- Closes the front of a solvent cabinet's base below the drum doors, and has the trolley bumpers mounted on it.
- Datum: lower left corner of the space between the corner posts, which is 2,500 mm wide and 212 mm high.
- Two 50 mm rails of 304 tube run behind it, at heights 0 to 50 and 162 to 212 mm. Their faces stand 1.5 mm behind the posts' front faces, and the front must finish flush.
- Six bumpers at x = 172.5, 417.5, 662.5, 942.5, 1,187.5 and 1,432.5 mm. Each has three M6 screws, at heights 84, 118 and 152 mm, into tapped plates 6 mm thick behind the plinth.
- Load: a trolley with a 220 kg drum, docking at 0.2 m/s. The drum alone brings ½ × 220 × 0.2² = 4.4 J, over three bumpers.
- Indoors; solvent vapour and wet floors.
- Yearly need: 60.

Flush posts and set-back rails leave a recess 1.5 mm deep, so the plinth is a flat 1.5 mm sheet of 304, laser-cut to 2,498 × 212 mm. The full nominal width between the posts, 2,500 mm, would leave no allowance for a welded frame that comes out narrow. The shorter sheet has a gap of 1 mm at each end, and still goes into a frame that is up to 2 mm narrow. Its holes are placed from its middle, so it is centred between the posts before it is welded.

- **No folds.** The rails back the sheet for 50 mm along both long edges, where it is welded. At most 112 mm of height between them is unsupported.
- **Eighteen holes of 6.6 mm.** Three for each bumper give its M6 screws clearance. The threads are in the plates behind, because 1.5 mm of sheet would hold barely one and a half turns of M6.
- **Docking.** The sheet is clamped between the bumpers and the 6 mm plates, which stiffen it there. Whether it stays flat is to be tested with a loaded trolley.

Holes and outline come from one laser program, so the bumpers line up without marking out.

The part in OpenSCAD (millimetres):

```openscad
// Front plinth, seen from the front with y up. The origin is the middle of its front face,
// 1250 to the right of the brief's datum and 106 above it.
// The positions in the constants are measured from the cabinet's left side and from the floor,
// which lie 50 to the left of that datum and 100 below it.

$fn = 96;

WIDTH = 2600;
BASE = 100;
TUBE = 50;
SKIN = 1.5;
SILL = 312;
BAY_END = 1655;
MID = (TUBE + BAY_END) / 2;
RIGHT = WIDTH - TUBE;
SIDES = [-1, 1];
STATIONS = [for (side = SIDES) MID + side * 385];  // middles of the two drum stations
BUMPER_PITCH = 245;
BUMPER_XS = [for (x = STATIONS, k = [-1, 0, 1]) x + k * BUMPER_PITCH];
BUMPER_Z = 218;
BUMPER_SCREWS = [-34, 0, 34];
SCREW_D = 6.6;
END_GAP = 1;  // to each post, for a welded frame that comes out narrow

module holes(d, at) {
    for (p = at)
        translate(p)
            circle(d = d);
}

screws = [for (x = BUMPER_XS, z = BUMPER_SCREWS) [x, BUMPER_Z + z]];

translate([0, 0, -SKIN])
    linear_extrude(height = SKIN)
        difference() {
            square([RIGHT - TUBE - 2 * END_GAP, SILL - BASE], center = true);
            translate([-WIDTH / 2, -(BASE + SILL) / 2])
                holes(SCREW_D, screws);
        }
```
